The outer shell of a portable ball machine, which also carries its hopper. Datum: court level on the centre line; (x, y rearward, z up).

- Chassis: M5 screws at (±36, −278, 54), (±163, 0, 54), (±80, 268, 72).
- Feed wheel: 212 across, axis (0, 105), above z 360. Balls, up to 68.6, drop at (37, 164).
- Under it, M4 screws: motor (−44, 126), (−20, 60), (−4, 129), (12, 84); guide (−12, 171), (−12, 190), (86, 132). Sensor, 8 mm, at (−76, 162).
- Wire deflector: M4 at (−82, 218); its 3 mm tail enters the deck at (−60, 214).
- Hopper floor: z 446 at y 105, falling 2° rearward; holes 33 round at y −64, 46 × 19 at y 245. Load 100 N.
- Throwing head: pivot (37, −106, 210), 0 to 60°, with a pointer to read.
- Wheels: 200 across, from x ±142, axle at y 204, z 104.
- Rear: opening 168 × 156 for the panel's well (a separate part, on M3 screws at x ±60, z 196 and 378), 24 mm jack, handle legs at x ±116, switch box 96 wide.
- 2,000 a year.

The shell is some 560 long and 350 wide, with a bowl in its top and arches in its sides. An injection tool for that is hard to pay back at 2,000 a year. I rotomould it shut in HDPE, 3 thick, then rout the openings and drill the holes in a jig.

The bowl has a radius of 110, 4 outside the feed wheel, and a 76 drop hole. The wheel arches clear the tyres by 5 or more.

Two pedestals carry the hopper, each with a pin that enters its floor. The rear one is 136 wide so that a full hopper doesn't rock; the front one is 60 round.

The exit is a slot 250 long, for the whole tilt, and 90 wide, which leaves over 10 each side of a ball. Ticks every 2.5° are routed beside it for the pointer. Each chassis screw has a flat recess, so its washer sits square on a curved wall. The corners of the rear openings have a 10 mm radius.

The model, in build123d:

```python
"""Case."""

import functools
from bisect import bisect
from itertools import accumulate, pairwise
from math import cos, pi, radians, sin, sqrt, tan
from build123d import *

LOW = (Align.CENTER, Align.CENTER, Align.MIN)
SIDES = (-1, 1)
DRAFT = 0.7
M4_CLEAR = 4.5
SMALL_INSERT_D = 4.5                          # the hole for an M3 insert
PIVOT_Y, PIVOT_Z = -106, 210
ELEVATION_TOP = 60
THROW_X = 37
FEED_Y = 105
AXLE_Y, AXLE_Z = 204, 104
HANDLE_X = 116
HOPPER_WALL = 2.5
FLOOR_TOP = 446
FLOOR_SLOPE = 2
KNOB_FRONT_Y = -64
KNOB_FRONT_D = 31
KNOB_REAR_Y = 245
KNOB_REAR = (44, 17)
CASE_WALL, CASE_BARREL, DECK_DROP = 3, (129, 16), 16
C_FOOT = ([(-287, 174, 28), (-150, 174, 28), (80, 172, 28), (276, 161, 28)], 136, 2.6, 30)
C_SKIRT = ([(-285, 171, 84), (-200, 171, 106), (-50, 167, 166), (90, 165, 210), (272.1, 156, 222)], 134, 2.6, 28)
C_LEDGE = ([(-279, 153, 104), (-200, 154, 124), (-50, 152, 183), (90, 149, 227), (271.7, 141, 240)], 132, 2.7, 24)
C_STEP = ([(-274, 141, 205), (-190, 143, 225), (-100, 140, 275), (-20, 128, 345), (60, 121, 372), (269.1, 110, 372)], 128, 2.9, 20)
C_BROW = ([(-266, 133, 214), (-190, 135, 234), (-100, 133, 284), (-20, 121, 354), (60, 117, 382), (268.9, 107, 382)], 124, 2.9, 20)
C_DOME = ([(-216, 120, 328), (-130, 122, 334), (-50, 112, 382), (50, 108, 406), (268.4, 101, 406)], 110, 2.7, 18)
C_TOP = ([(-128, 68, 0), (-40, 80, 0), (50, 90, 0), (268.1, 96, 0)], 92, 2.2, 17)
CASE_BANDS = [([C_FOOT, C_SKIRT], 8), ([C_SKIRT, C_LEDGE], 8), ([C_LEDGE, C_STEP], 4), ([C_STEP, C_BROW], 4), ([C_BROW, C_DOME, C_TOP], 6)]
BOWL_FLOOR, BOWL_R = 360, 110
REAR_PEDESTAL = (136, 31)                     # wide enough to keep the full hopper from rocking
SEAT = (24, 12)                               # each screw's recess: its width, and its top over the screw
DROP_Y, DROP_D = 164, 76
CUT_R = 10                                    # the corners that the router leaves
EXIT_Y, EXIT_Z, EXIT_SLOPE, EXIT = -221, 285, 66, (250, 90)
SCALE_STEP, SCALE_EDGE, TICKS, TICK = 2.5, 3, (6, 12), (1.5, 0.5)                 # the elevation scale: degrees a tick, its distance from the slot, lengths, width and depth
ARCH_X, ARCH_R, AXLE_NOTCH = 137, 106, (30, 116)                                  # wheel arches; the notch's width and top
PANEL_Y, PANEL_Z, PANEL_TILT = 246, 280, 16
WELL = (168, 156)
WELL_SCREWS = [(x * 60, y * 88) for x in SIDES for y in SIDES]
TAIL_CUT, NOTCH_END, NOTCH_DEEP = -220, -275, 60                                  # the tail is cut away, and clears the court by 15 at every tilt on the wheels
NOTCHES = [(-HANDLE_X, (22, -96)), (0, (96, -192)), (HANDLE_X, (22, -96)), (0, (300, TAIL_CUT))]   # x, width and top in the panel's plane
JACK_X, JACK_Z, JACK_D, JACK_SCREWS = 60, 160, 24, [(0, -17), (0, 17)]            # three-pin XLR
DEFLECTOR_AT = (-82, 218)
DEFLECTOR_ANGLE = -19
WIRE_D = 3
WIRE_EYE = 3.7
WIRE_TAIL = 22
PLATFORM_TOP = 22
RING_HIGH = 11
TRAY_Z = PLATFORM_TOP + RING_HIGH
TRAY_FLOOR = 3.5
TRAY_HALF = 163
TRAY_NOSE = -278
TRAY_TAIL = 268
FLOOR_Z = TRAY_Z + TRAY_FLOOR
CASE_EDGE, CASE_SCREW_Z, REAR_SCREW_Z = FLOOR_Z, 54, 72
CASE_SCREWS = [*[((s * 36, TRAY_NOSE, CASE_SCREW_Z), (0, -1)) for s in SIDES], *[((s * TRAY_HALF, 0, CASE_SCREW_Z), (s, 0)) for s in SIDES],
               *[((s * 80, TRAY_TAIL, REAR_SCREW_Z), (0, 1)) for s in SIDES]]
CASE_GAP = 0.7
HALL_D = 8
POINTER_TIP = -124
FEED_EARS, FEED_TURN = [(34, s * 35) for s in SIDES] + [(-4, s * 24) for s in SIDES], 200
INDEX_R = 95
INDEX_ANGLE = 143
GUIDE_SCREWS = [(-12, 171), (-12, 190), (86, 132)]


def polar(r, angle):
    return r * cos(radians(angle)), r * sin(radians(angle))


def rounded(corners):
    """A face with corners (x, y, radius)."""
    with BuildSketch() as outline:
        Polygon(*[c[:2] for c in corners], align=None)
        for x, y, r in corners:
            if r:
                fillet(outline.vertices().sort_by_distance((x, y, 0))[0], r)
    return outline.sketch


def post(d, z0, z1, draft=DRAFT, mode=Mode.ADD):
    """A round boss or cored hole, d across at z0, that narrows toward z1."""
    with Locations(Pos(0, 0, z0) * Rot(0 if z1 > z0 else 180, 0, 0)):
        if draft:
            Cone(d / 2, d / 2 - abs(z1 - z0) * tan(radians(draft)), abs(z1 - z0), align=LOW, mode=mode)
        else:
            Cylinder(d / 2, abs(z1 - z0), align=LOW, mode=mode)


def bore(d, z0, z1):
    post(d, z0, z1, 0, Mode.SUBTRACT)


def block(x0, x1, y0, y1, z0, z1, draft=0, mode=Mode.ADD):
    """A block or rib that has these sizes at z0, and narrows toward z1."""
    foot = Face.make_rect(abs(x1 - x0), abs(y1 - y0), Plane(((x0 + x1) / 2, (y0 + y1) / 2, z0), x_dir=(1, 0, 0), z_dir=(0, 0, z1 - z0)))
    add(extrude(foot, abs(z1 - z0), taper=draft, mode=Mode.PRIVATE), mode=mode)


def deck(above=0):
    """The plane of the hopper's floor, or one parallel to it."""
    slope = radians(FLOOR_SLOPE)
    return Plane((0, FEED_Y, FLOOR_TOP), x_dir=(1, 0, 0), z_dir=(0, sin(slope), cos(slope))).offset(above)


def level(plane, y):
    """The height at y of a plane that slopes along y."""
    return plane.origin.Z - (y - plane.origin.Y) * plane.z_dir.Y / plane.z_dir.Z


def eased(stations, y):
    """Half width and height at y, on curves through the stations that never overshoot them."""
    rates = [[(v - u) / (b[0] - a[0]) for u, v in zip(a, b)] for a, b in pairwise(stations)]
    slopes = [rates[0], *([2 * p * q / (p + q) if p * q > 0 else 0 for p, q in zip(a, b)] for a, b in pairwise(rates)), rates[-1]]
    k = min(max(bisect([s[0] for s in stations], y) - 1, 0), len(rates) - 1)
    h = stations[k + 1][0] - stations[k][0]
    t = (y - stations[k][0]) / h
    return [(1 + 2 * t) * (1 - t) ** 2 * a + t * (1 - t) ** 2 * h * p + t * t * (3 - 2 * t) * b + t * t * (t - 1) * h * q
            for a, b, p, q in zip(stations[k], stations[k + 1], slopes[k], slopes[k + 1])][1:]


def row_points(row, top):
    """The right half of a row, nose to tail. A row without heights lies in the plane top."""
    stations, nose, full, corner = row
    front, back, waist = stations[0][0], stations[-1][0], (-10, 226)
    plan = []                                 # y, share of the half width, inset
    for a in (k * pi / 24 for k in range(12)):
        r = (sin(a) ** full + cos(a) ** full) ** (-1 / full)
        plan.append((front + nose * (1 - r * cos(a)), r * sin(a), 0))
    plan += [(front + nose + (waist[0] - front - nose) * k / 4, 1, 0) for k in range(4)]
    plan += [(waist[0] + (waist[1] - waist[0]) * k / 15, 1, 0) for k in range(16)]
    plan += [(back - corner * (1 - sin(a)), 1, corner * (1 - cos(a))) for a in (k * pi / 8 for k in range(5))]
    plan += [(back, share, corner * share) for share in (0.88, 0.68, 0.38, 0)]
    return [Vector(eased(stations, y)[0] * share - inset, y, eased(stations, y)[1] or level(top, y)) for y, share, inset in plan]


def heading(line, k):
    return (line[k + 1] - line[k - 1]).normalized() if 0 < k < len(line) - 1 else Vector(1 if k == 0 else -1, 0, 0)


def all_round(line, run):
    """A closed wire through the right half of a line and its mirror image."""
    return Wire([Edge.make_spline([(s * p.X, p.Y, p.Z) for p in line], [(s, 0, 0), (-s, 0, 0)], parameters=run, scale=False) for s in SIDES])


def sewn(faces):
    solid = Solid(Shell(faces))
    return solid if solid.volume > 0 else Solid(solid.wrapped.Complemented())


def skin(bands, top, barrel, wall=0):
    """A shell's body, lofted band by band and blended into the barrel round the feed wheel; with wall, the room inside it."""
    def surface(rows):
        lines = [row_points(row, top) for row in rows]

        def point(k, t):
            a, b = lines[0][k], lines[-1][k]
            p = a + (b - a) * t
            if len(lines) == 3:
                m = lines[1][k]
                at = (m - a).length / ((m - a).length + (b - m).length)
                p += (m - a - (b - a) * at) * (t * (1 - t) / (at * (1 - at)))
            reach = sqrt(max((barrel[0] + (top.origin.Z - p.Z) * tan(radians(2))) ** 2 - (p.Y - FEED_Y) ** 2, 0))
            blend = max(barrel[1] - abs(p.X - reach), 0) ** 2 / (4 * barrel[1]) if reach else 0
            return Vector(max(p.X, reach) + blend, p.Y, p.Z)
        return point, [(b - a).length for a, b in zip(lines[0], lines[-1])]

    surfaces = [surface(rows) for rows, _ in bands]
    columns = range(len(surfaces[0][1]))
    patches = []                              # each a list of rings; a ring is its points and their ways up the surface
    for n, (point, spans) in enumerate(surfaces):
        below, above, count = bands[n - 1][1] if n else 0, bands[n][1], 7 if max(spans) > 40 and n else 2
        shares = [[(below + (spans[k] - below - above) * j / (count - 1)) / spans[k] for k in columns] for j in range(count)]
        patches.append([([point(k, t[k]) for k in columns], [point(k, t[k] + 0.002) - point(k, t[k] - 0.002) for k in columns]) for t in shares])
        start, edge = patches[-1][-1][0], [point(k, 1) for k in columns]
        if n + 1 < len(surfaces):
            end = [surfaces[n + 1][0](k, above / surfaces[n + 1][1][k]) for k in columns]
        else:
            end = [edge[k] + top.z_dir.cross(heading(edge, k)) * above for k in columns]
        patches.append([([a * (1 - t) ** 2 + b * (2 * t * (1 - t)) + c * (t * t) for a, b, c in zip(start, edge, end)],
                         [(b - a) * (1 - t) + (c - b) * t for a, b, c in zip(start, edge, end)]) for t in (0, 0.5, 1)])
    steps = [sum((patch[0][0][k + 1] - patch[0][0][k]).length for patch in patches) / len(patches) for k in columns[:-1]]
    run = [0, *accumulate(steps)]

    def wire(ring, flat=False):
        points, ways = ring
        normals = [heading(points, k).cross(ways[k]).normalized() for k in columns]
        return all_round([p - Vector(n.X, n.Y, 0 if flat else n.Z) * wall for p, n in zip(points, normals)], run)

    wires = [[wire(patches[0][0], flat=True)]]
    for patch in patches:
        wires.append([wires[-1][-1], *map(wire, patch[1:])])
    faces = [face for band in wires[1:] for face in Shell.make_loft(band).faces()]
    return sewn([Face(wires[0][0]), *faces, Face(wires[-1][-1])])


def rims(body, edges):
    """The sharp outside ones of these edges, but for those of a shell's bottom."""
    def sharp(edge):
        normals = [face.normal_at(edge @ 0.5) for face in body.faces() if any(edge.is_same(e) for e in face.edges())]
        a, b = normals[0], normals[-1]
        return a.get_angle(b) > 8 and not body.is_inside(edge @ 0.5 + (a - b).normalized() * 0.3)
    return [edge for edge in edges if (edge @ 0.5).Z > CASE_EDGE and sharp(edge)]


def sloping(x, y, z, slope):
    """A plane that rises to the rear; its x runs up the slope."""
    return Plane((x, y, z), x_dir=(0, *polar(1, slope)), z_dir=(0, *polar(1, slope + 90)))


EXIT_PLANE = sloping(THROW_X, EXIT_Y, EXIT_Z, EXIT_SLOPE)
PANEL_PLANE = Plane((0, PANEL_Y, PANEL_Z), x_dir=(-1, 0, 0), z_dir=(0, *polar(1, PANEL_TILT)))
INDEX_AT = Pos(0, FEED_Y, BOWL_FLOOR - CASE_WALL) * Rot(0, 0, INDEX_ANGLE) * Pos(INDEX_R, 0) * Rot(0, 0, 180)
TAIL_FOOT, TAIL_TOP = (Vector(0, row[0][-1][0], row[0][-1][2]) for row in (C_FOOT, C_SKIRT))
JACK_PLANE = Plane(TAIL_FOOT + (TAIL_TOP - TAIL_FOOT) * ((JACK_Z - TAIL_FOOT.Z) / (TAIL_TOP - TAIL_FOOT).Z) + (JACK_X, 0, 0),
                   x_dir=(-1, 0, 0), z_dir=(TAIL_TOP - TAIL_FOOT).cross(Vector(1, 0, 0)))
DEFLECTOR_PLANE = Plane(deck(-DECK_DROP).location * Pos(DEFLECTOR_AT[0], DEFLECTOR_AT[1] - FEED_Y) * Rot(0, 0, DEFLECTOR_ANGLE))
FEED_MOTOR_AT = Pos(0, FEED_Y, BOWL_FLOOR - CASE_WALL) * Rot(0, 0, FEED_TURN)
BOWL_SCREWS = [tuple((FEED_MOTOR_AT * Pos(ear)).position)[:2] for ear in FEED_EARS] + GUIDE_SCREWS


def wall_seat(at, way):
    """The tray's outer face at a case screw; y is up the wall."""
    out = Vector(*way, tan(radians(DRAFT)))
    return Plane(Vector(at) - Vector(way) * ((at[2] - TRAY_Z) * tan(radians(DRAFT))), x_dir=(-way[1], way[0], 0), z_dir=out)


CASE_SEATS = [wall_seat(*screw).offset(CASE_GAP) for screw in CASE_SCREWS]
WELL_SEATS = [Plane(Axis(PANEL_PLANE.from_local_coords(at), PANEL_PLANE.z_dir).intersect(JACK_PLANE), JACK_PLANE.x_dir, JACK_PLANE.z_dir) for at in WELL_SCREWS]
CASE_HOLES = [*[(seat.offset(CASE_WALL), 6) for seat in CASE_SEATS],
              *[(Plane((x, y, BOWL_FLOOR)), M4_CLEAR) for x, y in BOWL_SCREWS], (Plane((0, FEED_Y, BOWL_FLOOR)), 12), (Plane(INDEX_AT).offset(CASE_WALL), HALL_D),
              *[(seat, 3.4) for seat in WELL_SEATS],
              (DEFLECTOR_PLANE, 6), (Plane(DEFLECTOR_PLANE.location * Pos(WIRE_TAIL, WIRE_EYE)), WIRE_D + 1.2),
              (JACK_PLANE, JACK_D), *[(Plane(JACK_PLANE.location * Pos(at)), SMALL_INSERT_D) for at in JACK_SCREWS]]


def hollow_in(plane, wide, high, r, wall):
    """What a recess with a flat floor on plane and rounded edges takes from the case; with wall, from the room inside it."""
    with BuildPart() as cutter:
        with Locations(plane.offset(-wall)):
            Box(wide + 2 * wall, high + 2 * wall, 90, align=LOW)
        fillet(cutter.edges(), r + wall)
    return cutter.part


def case_hollows(wall=0):
    """The wheel arches and the seats of the six screws."""
    hollows = [hollow_in(Plane(seat.offset(CASE_WALL).location * Pos(0, SEAT[1] - 42)), SEAT[0], 84, 3, wall) for seat in CASE_SEATS]
    for s in SIDES:
        with BuildPart() as arch:
            with BuildSketch(Plane((s * (ARCH_X - wall), AXLE_Y, AXLE_Z - 80), x_dir=(0, 0, 1), z_dir=(s, 0, 0))):
                SlotCenterToCenter(160, 2 * (ARCH_R + wall))
            extrude(amount=70)
            fillet(arch.edges(), 4 + wall)
        hollows.append(arch.part)
    return hollows


@functools.cache
def case_body(wall=0):
    """The case as moulded, shut all round; with wall, the room inside it."""
    top, shoulder = deck(-DECK_DROP - wall), deck(-HOPPER_WALL - wall)
    fill = 0.65 * wall                        # the melt rounds the corner behind each sharp edge
    on = lambda plane, edges: [e for e in edges if all(abs(plane.to_local_coords(e @ t).Z) < 0.01 for t in (0, 0.3, 0.6))]
    with BuildPart() as body:
        add(skin(CASE_BANDS, deck(-DECK_DROP), CASE_BARREL, wall))
        with BuildSketch(Plane.XZ.offset(-FEED_Y)):
            add(rounded([(0, BOWL_FLOOR - wall, 0), (BOWL_R + wall, BOWL_FLOOR - wall, 6 + wall), (BOWL_R + wall + 3, BOWL_FLOOR + 90, 0), (0, BOWL_FLOOR + 90, 0)]))
        revolve(axis=Axis((0, FEED_Y, 0), (0, 0, 1)), mode=Mode.SUBTRACT)
        fillet(on(top, body.edges().filter_by(GeomType.ELLIPSE)), 6 - wall)
        # Each knob is a pedestal that carries the hopper, and a pin that enters its floor.
        for y, pedestal, pin, high, r in ((KNOB_FRONT_Y, (60, 60), (KNOB_FRONT_D,) * 2, 5, 6), (KNOB_REAR_Y, REAR_PEDESTAL, KNOB_REAR, 13, 7)):
            for plane, (wide, deep), rise, edge in ((top, pedestal, DECK_DROP - HOPPER_WALL, fill), (shoulder, pin, high + HOPPER_WALL, r - wall)):
                with BuildSketch(plane):
                    with Locations((0, y - FEED_Y)):
                        SlotOverall(wide - 2 * wall, deep - 2 * wall)
                extrude(amount=rise, taper=3)
                new = body.edges(Select.LAST)
                if edge:
                    fillet(on(plane.offset(rise), new), edge)
                fillet([e for e in on(plane, body.edges()) if any((e @ 0.5 - n @ 0.5).length < 0.01 for n in new)], 0.9 + wall)
        add(case_hollows(wall), mode=Mode.SUBTRACT)
        if fill:
            fillet(rims(body.part, body.edges(Select.LAST)), fill)
    return body.part


def rear_notches():
    """The slots for the handle's legs, the notch at the switch box and the cut under the tail, in the panel's plane."""
    with BuildSketch() as notches:
        for x, (wide, top) in NOTCHES:
            with Locations((x, top)):
                RectangleRounded(wide, top - NOTCH_END, CUT_R, align=(Align.CENTER, Align.MAX))
    return notches.sketch


def scale_ticks():
    """The elevation scale, level with the pointer's tip: each tick's middle, on its floor, and its length; in the exit slot's plane."""
    for k in range(round(ELEVATION_TOP / SCALE_STEP) + 1):
        along = EXIT_PLANE.to_local_coords(upright(0).from_local_coords(polar(POINTER_TIP, -k * SCALE_STEP))).X
        near, long = EXIT[1] / 2 + SCALE_EDGE, TICKS[k % 4 == 0]
        rays = [Axis(EXIT_PLANE.from_local_coords((along, y, 60)), -EXIT_PLANE.z_dir) for y in (near, near + long)]
        skin_at = min(EXIT_PLANE.to_local_coords(case_body().find_intersection_points(ray)[0][0]).Z for ray in rays)
        yield Vector(round(along, 1), near + long / 2, round(skin_at - TICK[1], 1)), long


def scale_grooves():
    with BuildPart() as grooves:
        for at, long in scale_ticks():
            with BuildSketch(EXIT_PLANE.location * Pos(at)):
                SlotOverall(long, TICK[0], rotation=90)
            extrude(amount=5)
    return grooves.part


def upright(x):
    """A plane along the machine, with its origin on the pivot's line; x points to the rear, y up."""
    return Plane((x, PIVOT_Y, PIVOT_Z), x_dir=(0, 1, 0), z_dir=(1, 0, 0))


with BuildPart() as case:
    add(case_body())
    add(case_body(CASE_WALL), mode=Mode.SUBTRACT)
    split(bisect_by=Plane.XY.offset(CASE_EDGE))
    with BuildSketch(EXIT_PLANE):
        SlotOverall(*EXIT)
    extrude(amount=45, both=True, mode=Mode.SUBTRACT)
    add(scale_grooves(), mode=Mode.SUBTRACT)
    with Locations((THROW_X, DROP_Y, BOWL_FLOOR)):
        bore(DROP_D, -6, 6)
    with BuildSketch(PANEL_PLANE):
        RectangleRounded(*WELL, CUT_R)
    extrude(amount=60, mode=Mode.SUBTRACT)
    extrude(PANEL_PLANE * rear_notches(), NOTCH_DEEP, both=True, mode=Mode.SUBTRACT)
    for s in SIDES:
        block(s * (ARCH_X - 8), s * (ARCH_X + 5), AXLE_Y - AXLE_NOTCH[0] / 2, AXLE_Y + AXLE_NOTCH[0] / 2, 0, AXLE_NOTCH[1], mode=Mode.SUBTRACT)
    add([Solid.make_cylinder(d / 2, 8, plane.offset(-6)) for plane, d in CASE_HOLES], mode=Mode.SUBTRACT)

result = case.part
```
